Between the motors and the circuit board of a classroom robot goes a shelf that carries both the board and the housing above it (200 a year, indoors). Measured from the axle (y rearward) and the chassis underside (z), it stands at z 26.6 on two walls at x ±6.2 to ±11.2, on posts at its rear corners and under the points (0, −31.5) and (0, −7.5), between a tray at y −37.5 and a rear wall at y 16.3, while a cross wall pokes up to z 27.6 over x ±11.2, y −25 to −16, and motor screw heads at x ±30, y −20.5 reach z 26.55, above the gearboxes' tops at z 26.25 (x ±11.2 to ±30, y −26 to 11.2). The board, 53 wide from y −36.3 to 16, lies at z 30 with solder tails 1.7 mm below it and an M3 screw at (0, −31.5); the housing, 61 wide with 2 mm walls and screwed to the rear wall and to a post of its own at (0, −45), stands with its side walls at z 29.4, needs locating sideways and brings down up to 50 N from a hand.

Only 3.4 mm separates the supports from the board, so the shelf is a tray with a thin floor and a full-height rim. The board's edges rest 1.2 mm on that rim. Inside it the floor is 1 mm thick, which leaves 0.7 mm under the solder tails.

The housing stands on the outer edge, 2.8 mm thick. Lips up to z = 33 guide its walls with 0.3 mm play. The front rim is unbroken because it carries the load of the housing's side walls across to the screw's post; the one vent is cut at the rear. The rim, 2.1 × 3.4 mm, couldn't bear a hand alone: a quarter of the 50 N at each front corner, 25.5 mm out from the post, gives 12.5 × 25.5 / 4.05 = 79 MPa, and PETG breaks at about 50. But the side edges come to rest on the gearboxes after 0.35 mm. Their front ends, 11 mm ahead of the gearboxes, can then sink to about 0.7 mm, which gives the rim 3 × 2000 × 0.7 × 1.7 / 25.5² = 11 MPa, and the housing's own post takes much of the load before that.

Two bosses, at the screw and under the board's middle, pass the push of plugs straight down to the posts. A window fits over the cross wall with 0.3 mm all round and so locates the shelf. The motor screws' heads would clear its underside by only 0.05 mm, so the edges are relieved by 0.4 mm there.

PETG printed flat needs no support.

The model, in CadQuery:

```python
"""Shelf. Roofs the motors, and carries the board and the cover."""

import cadquery as cq

SIDES = (1, -1)  # left, right
PLAY = 0.3  # between printed pieces, each side
LEAD_IN = 0.4
M3_CLEAR = 3.4
HEAD_CLEAR = 6.2
BOSS_D = 8
TRAY_REAR = -37.5
WALL = 2
REAR_Y, REAR_WALL = 18.5, 2.2
REAR_IN = REAR_Y - REAR_WALL
COVER_HALF = 30.5
COVER_IN = COVER_HALF - WALL
SHELF_TOP = 29.4
SHELF_Z, SHELF_FLOOR, SHELF_LIP_Z = 26.6, 1, 33
SHELF_RELIEF = 0.4  # over the heads of the upper motor screws
GEARBOX_X = 11.2
BOX_T = 18.8
MOUNT_BACK = 20.5
BOARD_HALF = 26.5
BOARD_FRONT = -36.3
BOARD_REAR = REAR_IN - PLAY
BOARD_Z = 30
BOARD_SCREW, BOARD_PROP = (0, -31.5), (0, -7.5)


def span(x0, x1, y0, y1, z0, z1):
    """A block between the given faces."""
    return (
        cq.Workplane("XY")
        .box(abs(x1 - x0), abs(y1 - y0), abs(z1 - z0), centered=False)
        .translate((min(x0, x1), min(y0, y1), min(z0, z1)))
    )


WALL_LUG = (-MOUNT_BACK - 4.5, -MOUNT_BACK + 4.5)

front, rear = TRAY_REAR + PLAY, REAR_IN - PLAY
seat = BOARD_HALF - 1.2
shelf = span(-COVER_HALF, COVER_HALF, front, rear, SHELF_Z, SHELF_TOP)
# Seat for the board's edges, with room for the leads under it
shelf = (
    shelf.union(span(PLAY - COVER_IN, COVER_IN - PLAY, front, rear, SHELF_TOP, BOARD_Z))
    .cut(span(-seat, seat, BOARD_FRONT + 1.2, BOARD_REAR - 1.2, SHELF_Z + SHELF_FLOOR, BOARD_Z))
    .cut(span(-3, 3, BOARD_REAR - 1.2, rear, SHELF_Z + SHELF_FLOOR, BOARD_Z))  # vent; the front rim stays whole, as it carries the cover
)
# Lips that locate the cover
for side in SIDES:
    shelf = shelf.union(span(side * (BOARD_HALF + 0.4), side * (COVER_IN - PLAY), front, rear, BOARD_Z, SHELF_LIP_Z))
shelf = shelf.edges("|Y").edges(">Z").edges("<X or >X").chamfer(0.5)
# Screw boss, a prop under the board's middle, and the window that sits over the cross wall
bosses = (
    cq.Workplane("XY", origin=(0, 0, SHELF_Z))
    .pushPoints([BOARD_SCREW, BOARD_PROP])
    .circle(BOSS_D / 2)
    .extrude(BOARD_Z - SHELF_Z)
)
shelf = (
    shelf.union(bosses)
    .copyWorkplane(cq.Workplane("XY", origin=(0, 0, BOARD_Z)))
    .pushPoints([BOARD_SCREW])
    .cskHole(M3_CLEAR, M3_CLEAR + 2 * LEAD_IN, 90)
    .cut(span(-GEARBOX_X - PLAY, GEARBOX_X + PLAY, WALL_LUG[0] - PLAY, WALL_LUG[1] + PLAY, SHELF_Z, BOARD_Z))
)
# Reliefs keep its edges off the heads of the upper motor screws
reliefs = (
    cq.Workplane("XY", origin=(0, 0, SHELF_Z))
    .pushPoints([(side * COVER_HALF, -MOUNT_BACK) for side in SIDES])
    .box(2 * (COVER_HALF - GEARBOX_X - BOX_T + PLAY), HEAD_CLEAR, SHELF_RELIEF, centered=(True, True, False))
)

result = shelf.cut(reliefs)
```
